- Holds 10 litres of crop spray under a drone, and carries its packs and pump.
- Datum: ground below the craft's centre; x right as seen from the front, y rear, z up.
- Supports: four M5 bolts in 8 mm sleeves, 169 mm out on the diagonals, on seats at z = 282. Upright 20 mm legs stand 197 mm out on the same diagonals.
- Battery tray: M4 points at x = −108 and 52, y = −84 and 91, on z = 303. Packs weigh 4.4 kg.
- Pump bracket: M4 points at x = −60 and −36, y = −51 and −13, on z = 124, facing down.
- Filler neck: 52 mm spigot, 68 mm flange, at (228, 0, 300).
- Drain neck: 47 mm spigot, 60 mm flange, at (40, −28, 118), facing down.
- Both necks are welded on.
- Landing shock 3 g; farm chemicals and sun.
- 300 a year.

A closed vessel with a side neck, at 300 a year, suits rotational moulding. HDPE resists farm chemicals and can be welded to the necks; it must be a UV-stabilised grade to stand the sun. The wall is 3 mm, with rounded edges so that the powder covers them evenly.

The upright part holds about 8.0 L and the hopper below it 2.2 L. Neck and side ribs add some 0.7 L. The flanks slope in to a flat floor, with a shallow sump at the drain. The filler stands on a hollow neck that reaches x = 292, away from the packs.

Each support is an ear 16 mm high with a slot open to the outside. A plain hole would grip its mould pin as the tank shrinks; the slot slides off, and lets the bolt's sleeve float along it. Its sides have 2° of draft each way from the parting line. That line runs at z = 291 at the ears, and must dip to about z = 223 at the side ribs: they stand 18 mm proud of the wall, and would lock the tank in a mould that parts flat. The ears end at 184 mm, 3 mm short of the legs. Eight closed M4 inserts are moulded in, so no screw opens a leak. The two neck openings are cut afterwards.

The model, in build123d:

```python
"""Tank."""

import functools
import math
from collections import namedtuple
from build123d import *

ARM_ANGLES = (225, 315, 45, 135)  # front left, front right, rear right, rear left
PITCH = {3: 0.5, 4: 0.7, 5: 0.8}
SINK_D, SINK_ANGLE = 8.5, 120  # countersink for a flush rivet; the tank has none
TANK_WALL, TANK_EDGE, TANK_BLEND = 3, 10, 3
TANK_TOP, TANK_CHINE, TANK_BOTTOM = 303, 178, 124
TANK_LEFT, TANK_RIGHT, TANK_HALF, TANK_DIAGONAL = -140, 182, 120, 158
FLOOR_LEFT, FLOOR_RIGHT, FLOOR_HALF, RIGHT_CHINE = -76, 96, 72, 226
BULGE_X, BULGE_W = -10, 104
BULGE_SIDE = [(100, 278), (138, 243), (138, 203), (100, 138)]  # y, z of the rib on front and rear
NECK_SIDE = [(120, 300), (120, 208), (250, 259), (292, 290), (292, 300)]  # x, z of the filler neck
NECK_HALF, NECK_TIP_HALF, NECK_TAPER_X = 57, 30, 256
Neck = namedtuple("Neck", "d pitch length bore pilot flange")  # a threaded neck that is spin-welded into the tank
FILLER_X = 228
FILLER_Z = NECK_SIDE[0][1]
FILLER = Neck(60, 6, 32, 46, 52, 68)
EAR_BOLT_R, EAR_R, EAR_W, EAR_Z, EAR_H, EAR_EDGE = 169, 184, 44, 282, 16, 6
EAR_SLOT, EAR_FLOAT, EAR_DRAFT = 9, 2, 2  # each ear is forked, so that it shrinks off the mould and floats along its slot
TANK_PARTING = EAR_Z + EAR_H / 2 + 1
SUMP_AT, SUMP_D, SUMP_LOW_D, SUMP_Z = (40, -28), 84, 64, 118
DRAIN = Neck(50, 2, 16, 42, 47, 60)
INSERT_D = 5
INSERT_HOLE = 10
TRAY_SCREWS = [(x, y) for x in (-108, 52) for y in (-84, 91)]
PUMP_Y = -32
SHELF_SCREWS = [(x, PUMP_Y + y) for x in (-60, -36) for y in (-19, 19)]
UP = (Align.CENTER, Align.CENTER, Align.MIN)
PZ = (0, 0, 1)
NZ = (0, 0, -1)
Bore = namedtuple("Bore", "at way d depth kind", defaults=["plain"])  # kind: plain, sunk (for a flush rivet), tapped (through) or blind (tapped)


def sin(degrees):
    return math.sin(math.radians(degrees))


def cos(degrees):
    return math.cos(math.radians(degrees))


def tan(degrees):
    return math.tan(math.radians(degrees))


def polar(radius, angle, across=0):
    return radius * cos(angle) - across * sin(angle), radius * sin(angle) + across * cos(angle)


def sink_depth(d):
    """How far down a flush rivet's countersink has narrowed to a diameter."""
    return (SINK_D - d) / 2 / tan(SINK_ANGLE / 2)


def drill(holes):
    """Cuts holes into the part being built; under a blind thread the tap drill runs on three pitches."""
    for at, way, d, depth, kind in holes:
        with Locations(Plane(at, z_dir=way)):
            Cylinder(d / 2, depth, align=UP, mode=Mode.SUBTRACT)
            if kind == "blind":
                Cylinder((d - PITCH[d]) / 2, depth + 3 * PITCH[d], align=UP, mode=Mode.SUBTRACT)
            if kind == "sunk":
                Cone(SINK_D / 2, d / 2, sink_depth(d), align=UP, mode=Mode.SUBTRACT)


def mirrored(points):
    return [*points, *[(-a, b) for a, b in reversed(points)]]


def rounded_block(views, edge, inset):
    """The solid common to several (plane, outline) views, with all edges rounded, less inset all round."""
    with BuildPart() as block:
        for k, (plane, outline) in enumerate(views):
            with BuildSketch(plane):
                Polygon(*outline, align=None)
                offset(amount=-edge, kind=Kind.INTERSECTION)
            extrude(amount=500, both=True, mode=Mode.INTERSECT if k else Mode.ADD)
        offset(amount=edge - inset, kind=Kind.ARC)
    return block.part


@functools.cache
def tank_form(inset):
    """The tank as a solid, less inset all round."""
    corner = TANK_DIAGONAL * math.sqrt(2)
    half_plan = [(TANK_RIGHT, corner - TANK_RIGHT), (corner - TANK_HALF, TANK_HALF), (TANK_HALF - corner, TANK_HALF), (TANK_LEFT, corner + TANK_LEFT)]
    plan = [*half_plan, *[(x, -y) for x, y in reversed(half_plan)]]
    side = [(TANK_LEFT, TANK_TOP), (TANK_LEFT, TANK_CHINE), (FLOOR_LEFT, TANK_BOTTOM), (FLOOR_RIGHT, TANK_BOTTOM), (TANK_RIGHT, RIGHT_CHINE), (TANK_RIGHT, TANK_TOP)]
    end = mirrored([(FLOOR_HALF, TANK_BOTTOM), (TANK_HALF, TANK_CHINE), (TANK_HALF, TANK_TOP)])
    root, tip = NECK_SIDE[0][0], NECK_SIDE[-1][0]
    neck_plan = [(root, -NECK_HALF), (NECK_TAPER_X, -NECK_HALF), (tip, -NECK_TIP_HALF), (tip, NECK_TIP_HALF), (NECK_TAPER_X, NECK_HALF), (root, NECK_HALF)]
    bulge_plan = [(BULGE_X + i * BULGE_W / 2, j * 2 * TANK_HALF) for i, j in ((-1, -1), (1, -1), (1, 1), (-1, 1))]
    ear_plan = [(TANK_HALF, -EAR_W / 2), (EAR_R, -EAR_W / 2), (EAR_R, EAR_W / 2), (TANK_HALF, EAR_W / 2)]
    ear_side = mirrored([(EAR_R, EAR_Z), (EAR_R, EAR_Z + EAR_H)])
    with BuildPart() as sump:
        with Locations((*SUMP_AT, SUMP_Z + inset)):
            Cone(SUMP_LOW_D / 2 - inset / 3, SUMP_D / 2 - inset / 3, TANK_BOTTOM + 2 - SUMP_Z, align=UP)
    with BuildPart() as insert_pin:
        Cylinder(INSERT_D / 2 + inset, INSERT_HOLE + inset, align=UP)
        fillet(insert_pin.faces().sort_by(Axis.Z)[-1].edges(), 1 + inset)
    with BuildPart() as ear_slot:
        for z in (EAR_Z - 1, TANK_PARTING, EAR_Z + EAR_H + 1):
            with BuildSketch(Plane.XY.offset(z)):
                with Locations((EAR_R, 0)):
                    SlotCenterToCenter(2 * (EAR_R - EAR_BOLT_R + EAR_FLOAT), EAR_SLOT + 2 * inset + 2 * abs(z - TANK_PARTING) * tan(EAR_DRAFT))
        loft(ruled=True)
    swellings = [
        rounded_block([(Plane.XY, neck_plan), (Plane.XZ, NECK_SIDE)], TANK_EDGE - 2, inset),
        rounded_block([(Plane.XY, bulge_plan), (Plane.YZ, mirrored(BULGE_SIDE[::-1]))], TANK_EDGE - 2, inset),
        *[rounded_block([(Plane.XY, [polar(r, angle, y) for r, y in ear_plan]), (Plane.XZ, ear_side)], EAR_EDGE, inset) for angle in ARM_ANGLES],
    ]
    with BuildPart() as form:
        add(rounded_block([(Plane.XY, plan), (Plane.XZ, side), (Plane.YZ, end)], TANK_EDGE, inset))
        for swelling in swellings:
            before = form.part
            add(swelling)
            fillet(new_edges(before, swelling, combined=form.part), TANK_BLEND + inset)
        add(sump.part)
        with PolarLocations(0, len(ARM_ANGLES), ARM_ANGLES[0]):
            add(ear_slot.part, mode=Mode.SUBTRACT)
        # The inserts stand in the mould on carriers, which are unscrewed before the tank shrinks; drawn as pins
        with Locations(*[Location((x, y, TANK_TOP), (180, 0, 0)) for x, y in TRAY_SCREWS], *[(x, y, TANK_BOTTOM) for x, y in SHELF_SCREWS]):
            add(insert_pin.part, mode=Mode.SUBTRACT)
    return form.part


TANK_OPENINGS = [Bore((FILLER_X, 0, FILLER_Z), NZ, FILLER.pilot, 2 * TANK_WALL), Bore((*SUMP_AT, SUMP_Z), PZ, DRAIN.pilot, 2 * TANK_WALL)]

with BuildPart() as tank:
    add(tank_form(0))
    add(tank_form(TANK_WALL), mode=Mode.SUBTRACT)
    drill(TANK_OPENINGS)

result = tank.part
```
